A folding two-blade propeller is held between two parallel plates, 13 mm apart between their mid-planes. This is the lower one, which sits on the motor. Datum: the rotor's axis.
- Motor face: a centring pilot of 8 mm, and two M4 threads at 12 mm each side of the axis. Spacers of 7 mm stand over the M4 screws.
- Blades: one each side, turning on a 6 mm pin (its shank measures 5.95 mm) 35 mm from the axis, square to the line of the M4 threads. Each has a washer of 18 mm on this plate.
- Pull at 5,000 rpm: 2.7 kN per blade, shared by both plates.
- Lift: 60 N per blade, acting about 215 mm outboard of its pin.
- Torque: 4.2 N m.
- Blade balance depends on where the pins sit, so they may not have play.
- 1,200 a year, for wet outdoor use.

Two loads add up in the lower plate. Half the blade's pull is 1.35 kN. Lift bends the pair of plates with 60 × 0.215 = 13 N m, which over 13 mm is another 1 kN of tension here. The plate must take about 2.35 kN.

I cut it from 3 mm 7075-T6. Round each blade pin the end has a radius of 10, so (20 − 6) × 3 = 42 mm² remains beside the hole, at a mean of 56 MPa. At the hole's edge the pin raises this about fourfold, to some 220 MPa. 7075-T6 bears about 250 MPa, on and off, for 500 million cycles, but anodising can take a fifth off that, and 200 MPa would be too little. This plate, though, sees its full load only a few times a flight: at five times, that is 100,000 in 20,000 flights. For so many, 7075-T6 bears about 370 MPa, and still about 300 when anodised. So it holds, though not by a wide margin. The 20 mm width also supports the whole 18 mm washer.

In the middle a disc of 18 mm radius surrounds the pilot and the screws, and fillets of 10 mm lead from it into the arms.

Water-jet cutting suits a flat outline at this volume, and spares 7075 the fine heat cracks that a laser leaves along the edge, where fatigue would start. But its holes are not true enough for balance. The pilot and pin holes are therefore cut small and reamed to 8 and 5.95 mm, while the M4 holes stay at 4.5 and leave centring to the pilot. The plate is anodised against the wet, and the reamed sizes hold after that.

The pin holes have the size of the shank, 5.95 mm, so that the pin just pushes in. At 6 mm they would leave 0.05 mm of play round it. The upper plate holds the same pins, so I ask its designer to ream its pin holes to 5.95 mm as well.

CAD program (build123d, mm):

```python
"""Hub plate."""

import math
from build123d import *

M4_CLEAR = 4.5
MOTOR_PILOT = 8
HUB_T = 3
HUB_R = 18
HUB_LOBE = 10
HUB_POST = 12
BLADE_AT = 35
BLADE_PIN = 6
PIN_HOLE = BLADE_PIN - 0.05  # reamed to the size of the pin's shank
pilot = True

with BuildPart() as hub:
    with BuildSketch() as plan:
        SlotCenterToCenter(2 * BLADE_AT, 2 * HUB_LOBE)
        Circle(HUB_R)
        fillet([v for v in plan.vertices() if abs(math.hypot(v.X, v.Y) - HUB_R) < 0.01 and abs(abs(v.Y) - HUB_LOBE) < 0.01], 10)
        with GridLocations(2 * BLADE_AT, 0, 2, 1):
            Circle(PIN_HOLE / 2, mode=Mode.SUBTRACT)
        with GridLocations(0, 2 * HUB_POST, 1, 2):
            Circle(M4_CLEAR / 2, mode=Mode.SUBTRACT)
        if pilot:
            Circle(MOTOR_PILOT / 2, mode=Mode.SUBTRACT)
    extrude(amount=HUB_T)

result = hub.part
```
